Between a servo motor's two end brackets, 60 mm apart, the housing grips a steel stator 55.08 mm across and 44 mm long, takes its 3.8 N m and leads off about 70 W. With z from the front joint, x to the right seen from behind and y up, the stator starts at z 4.5 and is clocked by a 2.5 mm dowel at x 0, z 47.2; 54.96 mm spigots enter 3.5 mm in front and 3 mm behind, M3 tie screws pass at (15.4, 26.2) and each 90° on, and M5 screws with 8.5 mm heads stand on a 70 mm circle at 45°. On the top, at y 30, sits a sealed power socket with a 9.3 x 2.7 mm sleeve at x -3.95, z 55.5, M2 screws at (4.9, 43.4) and (-16.3, 56.6), and an M3 earth stud at (-10.5, 48.7); 100,000 housings a year must resist water jets.

The section is the same from end to end, so it is extruded in 6063-T6, which also conducts heat well, and sawn to 60 mm. It is a cross of two 60 x 38.4 mm bars. R5.5 recesses clear the M5 heads by 1.3 mm and leave 1.9 mm of wall; the middle of each flat has 2.5 mm.

The bore is turned to 55 mm, 0.08 under the stator. Heated to 180 °C it grows by 23 x 10⁻⁶ x 160 x 55 = 0.2 mm, so the stator drops in. A shoulder 0.5 mm high stops it, with a ramp in front that clears the bracket's spigot.

Tie holes of 3.4 mm leave 1.2 mm to the bore. The window gives the sleeve 0.15 mm all round. A 6.5 mm spot face gives the earth bare metal. The front M2 hole breaks into the bore, so its screw needs sealant.

The model, in FreeCAD:

```python
"""Housing.

The solid's z starts at the front joint. STACK_Z, DOWEL_Z and the second figure of POWER_AT
count from the motor's mounting face, which lies FRONT_END in front of that joint.
"""

import math
import FreeCAD as App
import Part
from FreeCAD import Vector

FLANGE = 60
CHAMFER = 0.4
LOBE_W, LOBE_R, RECESS_R, SEAM = 38.4, 1.2, 5.5, 0.3
FRONT_END = 16
HOUSING_L = 60
TIE_AT = (15.4, 26.2)
M3_CLEAR = 3.4
HOUSING_BORE = 55
STOP_BORE, STOP_LAND, STOP_RAMP = 54, 0.5, 1  # the shoulder that the stator drops onto
DOWEL_HOLE = 2.48
DOWEL_Z = 63.2
STACK_Z = 20.5
POWER_AT = (-5.7, 66)
POWER_HOLES = (10.6, 6.6)  # screws on one diagonal, the plug's inserts on the other
POWER_THREAD = 3.6
CONTACT_AT = (1.75, -1.2)
CONTACT_CRANK = 5.5
SLEEVE, SLEEVE_R, SLEEVE_PLAY = (9.3, 2.7, 7.2), 1, 0.15  # covers the live tails down to the receptacle
SLEEVE_AT = (CONTACT_AT[0], -CONTACT_CRANK)
WINDOW = (SLEEVE[0] + 2 * SLEEVE_PLAY, SLEEVE[1] + 2 * SLEEVE_PLAY, SLEEVE_R + SLEEVE_PLAY)
EARTH_AT, EARTH_SPOT, EARTH_SINK = (-4.8, 1.3), (6.5, 0.5), 3.6  # in the power socket; the spot face takes the paint off
DOWN = Vector(0, 0, -1)


def turned(point, angle):
    c, s = math.cos(math.radians(angle)), math.sin(math.radians(angle))
    return (point[0] * c - point[1] * s, point[0] * s + point[1] * c)


def around(point, count, start=0):
    return [turned(point, start + 360 * k / count) for k in range(count)]


TIE_HOLES = around(TIE_AT, 4)
POWER_SCREWS = [POWER_HOLES, (-POWER_HOLES[0], -POWER_HOLES[1])]
EARTH_SINK_TIP = EARTH_SPOT[1] + EARTH_SINK / 2
DOWEL_AT = (-POWER_AT[0], POWER_AT[1] - DOWEL_Z)


def half_section(points):
    """The face between (diameter, z) points, to be revolved about z."""
    corners = [Vector(d / 2, 0, z) for d, z in points]
    return Part.Face(Part.makePolygon(corners + corners[:1]))


def upright_edges(shape):
    return [e for e in shape.Edges if e.BoundBox.ZLength > 1]


def rounded_block(length, width, radius, height):
    """A block centred on z, standing on z = 0, with its upright edges rounded."""
    block = Part.makeBox(length, width, height, Vector(-length / 2, -width / 2, 0))
    return block.makeFillet(radius, upright_edges(block))


def body():
    shape = rounded_block(FLANGE, LOBE_W, LOBE_R, HOUSING_L)
    shape = shape.fuse(rounded_block(LOBE_W, FLANGE, LOBE_R, HOUSING_L)).removeSplitter()
    recesses = sorted(upright_edges(shape), key=lambda e: math.hypot(e.CenterOfMass.x, e.CenterOfMass.y))[:4]
    shape = shape.makeFillet(RECESS_R, recesses)
    return shape.makeChamfer(SEAM, [e for e in shape.Edges if e.BoundBox.ZLength < 1])


def stop_outline():
    """(diameter, z) of the stator's shoulder in the housing, from the rear."""
    z = STACK_Z - FRONT_END
    return [(HOUSING_BORE, z), (STOP_BORE, z), (STOP_BORE, z - STOP_LAND), (HOUSING_BORE, z - STOP_LAND - STOP_RAMP)]


housing = body()
mouth = HOUSING_BORE + 2 * CHAMFER
bore = [(0, HOUSING_L), (mouth, HOUSING_L), (HOUSING_BORE, HOUSING_L - CHAMFER), *stop_outline(), (HOUSING_BORE, CHAMFER), (mouth, 0), (0, 0)]
housing = housing.cut(half_section(bore).revolve(Vector(0, 0, 0), Vector(0, 0, 1), 360))
for x, y in TIE_HOLES:
    housing = housing.cut(Part.makeCylinder(M3_CLEAR / 2, HOUSING_L, Vector(x, y, 0)))

# the power socket's seat: its z points out of the housing, its y to the front
top = App.Placement(Vector(POWER_AT[0], FLANGE / 2, POWER_AT[1] - FRONT_END), App.Rotation(Vector(1, 0, 0), -90))
earth = Vector(*EARTH_AT, 0)
cuts = [
    rounded_block(*WINDOW, FLANGE / 6).translated(Vector(*SLEEVE_AT, -FLANGE / 6)),
    Part.makeCylinder(3 / 2, FLANGE / 6, earth, DOWN),
    Part.makeCylinder(DOWEL_HOLE / 2, FLANGE / 6, Vector(*DOWEL_AT, 0), DOWN),
    Part.makeCylinder(EARTH_SPOT[0] / 2, EARTH_SPOT[1], earth, DOWN),
    Part.makeCone(EARTH_SINK_TIP, 0, EARTH_SINK_TIP, earth, DOWN),  # clears the run-out of the stud's thread
]
for x, y in POWER_SCREWS:
    cuts.append(Part.makeCylinder(2 / 2, POWER_THREAD, Vector(x, y, 0), DOWN))
    cuts.append(Part.makeCylinder(1.6 / 2, POWER_THREAD + 1, Vector(x, y, 0), DOWN))
for tool in cuts:
    housing = housing.cut(tool.transformed(top.toMatrix()))

result = housing.removeSplitter()
Part.show(result)
```
